- Carries the steel tongue of a safety lock on the inside of a machine's door. The lock itself stands inside the machine.
- Datum: the lock's front face and the tongue's centre line, which points at the door.
- Tongue: 16 mm wide and 3 mm thick, held by two M4 screws 12 and 24 mm from the lock's face. The slot that it enters gives only 0.3 mm of play a side.
- Under the tongue lie three 0.76 mm sheets of packing, 2.28 mm in all, which set its height. Below the part a tapped plate takes the screws. Packing and plate are 26 × 16 mm.
- Door: its inside is a cylinder of 276.2 mm radius. It crosses the centre line 51.7 mm from the lock, 23.6° off square.
- Welding may leave the part up to 2 mm out of place.
- The lock holds 1,300 N along the tongue.
- 40 a year.

The difficulty is accuracy: a welded bracket is allowed 2 mm of error, and the lock's slot allows 0.3 mm. So the shelf is only a flat seat, and the tongue is lined up on it afterwards.

It is laser-cut from 6.35 mm S235 plate, 28 mm wide, and welded to the door. Its two holes are 8 mm for M4 screws, so the tongue can move 2 mm every way before it is tightened. The packing above and the tapped plate below span the wide holes. Sheets of 0.76 mm alone can leave the tongue 0.38 mm off in height, 0.08 mm more than the slot allows, so the packing's designer is asked to add a 0.4 mm sheet of the same outline. With it the steps are 0.4 mm at most, and the tongue is no more than 0.2 mm off. If the shelf is welded 2 mm low, the tongue needs 4.28 mm of packing, so two more 0.76 mm sheets are asked for too, and M4 screws 20 mm long instead of 16 mm.

The outer end is cut to the door's radius and at its slant, so it meets the door without a gap. One side is therefore 41 mm long and the other 53 mm. The inner end stops 4 mm short of the lock and has rounded corners.

The lock's pull runs 7 mm above the middle of the plate. At a hole, 20 mm of width is left: 9 N m of bending gives 67 MPa and the pull itself 10 MPa, together about a third of yield.

The screws hold the tongue by friction alone. In the wide holes it can slip only if the tapped plate slips with it, so both faces of the shelf hold. Two M4 screws of class 8.8 clamp with about 4 kN each, and at a friction of 0.15 that holds 2 × 2 × 4,000 × 0.15 = 2,400 N, against the lock's 1,300 N. But friction is gone if the screws work loose, and a safety lock's tongue must not rest on it alone. So once it is lined up, tongue, packing and shelf are drilled through together and fixed by two heavy slotted spring pins, 2 mm thick and 12 mm long, midway between the screws and 5.5 mm to either side of the tongue's centre line. That leaves 1.1 mm of steel beside the wide holes even with the shelf 2 mm out of place. Each pin holds 1,400 N in single shear, so the two hold 2,800 N against the lock's 1,300 N without any help from the screws. Their holes are not laser-cut with the others: cut beforehand, they would put the tongue out by as much as the shelf.

The part in OpenSCAD (millimetres):

```openscad
// Tongue shelf. Stands in from the door, under the lock's tongue.
// x = 0 lies 20 mm behind the lock's front face, on the tongue's centre line, and x points at the door; z = 0 is the shelf's underside.

$fn = 96;
eps = 0.01;

PLATE_1_4 = 6.35;
PLATE_3_8 = 9.53;
BASE_R = 285.75;
BASE_T = PLATE_3_8;
BASE_IN = BASE_R - BASE_T;
DOOR_HALF = 40;
KNUCKLE_D = 11;
HINGE_R = BASE_R + KNUCKLE_D / 2 + 0.2;
SWITCH_R = 334;  // the lock's slot from the door's hinge
SWITCH_ANGLE = 10;
SWITCH_W = 40;
KEEPER_IN = 28;
KEEPER_HOLES = [32, 44];
KEEPER_SHELF_W = 28;
KEEPER_SHELF_T = PLATE_1_4;
KEEPER_SHELF_FROM = SWITCH_W / 2 + 4;
KEEPER_SHELF_CORNER = 4;
KEEPER_FLOAT = 2;

// The axis of the door's cylinder, from the origin
axis = [
    (SWITCH_W - KEEPER_IN) / 2 - HINGE_R * cos(DOOR_HALF + SWITCH_ANGLE),
    HINGE_R * sin(DOOR_HALF + SWITCH_ANGLE) - SWITCH_R
];

module outline() {
    intersection() {
        hull() {
            for (side = [-1, 1])
                translate([KEEPER_SHELF_FROM + KEEPER_SHELF_CORNER,
                           side * (KEEPER_SHELF_W / 2 - KEEPER_SHELF_CORNER)])
                    circle(r = KEEPER_SHELF_CORNER);
            translate([KEEPER_SHELF_FROM + KEEPER_SHELF_CORNER, -KEEPER_SHELF_W / 2])
                square([BASE_IN - KEEPER_SHELF_CORNER, KEEPER_SHELF_W]);
        }
        translate(axis)
            circle(r = BASE_IN, $fn = 1440);
    }
}

// The tongue's two 2 mm pin holes are drilled at fitting, once it is lined up, so they are not cut here.
module shelf() {
    difference() {
        linear_extrude(height = KEEPER_SHELF_T)
            outline();
        for (x = KEEPER_HOLES)
            translate([x, 0, -eps])
                cylinder(r = 4 / 2 + KEEPER_FLOAT, h = KEEPER_SHELF_T + 2 * eps);
    }
}

shelf();
```
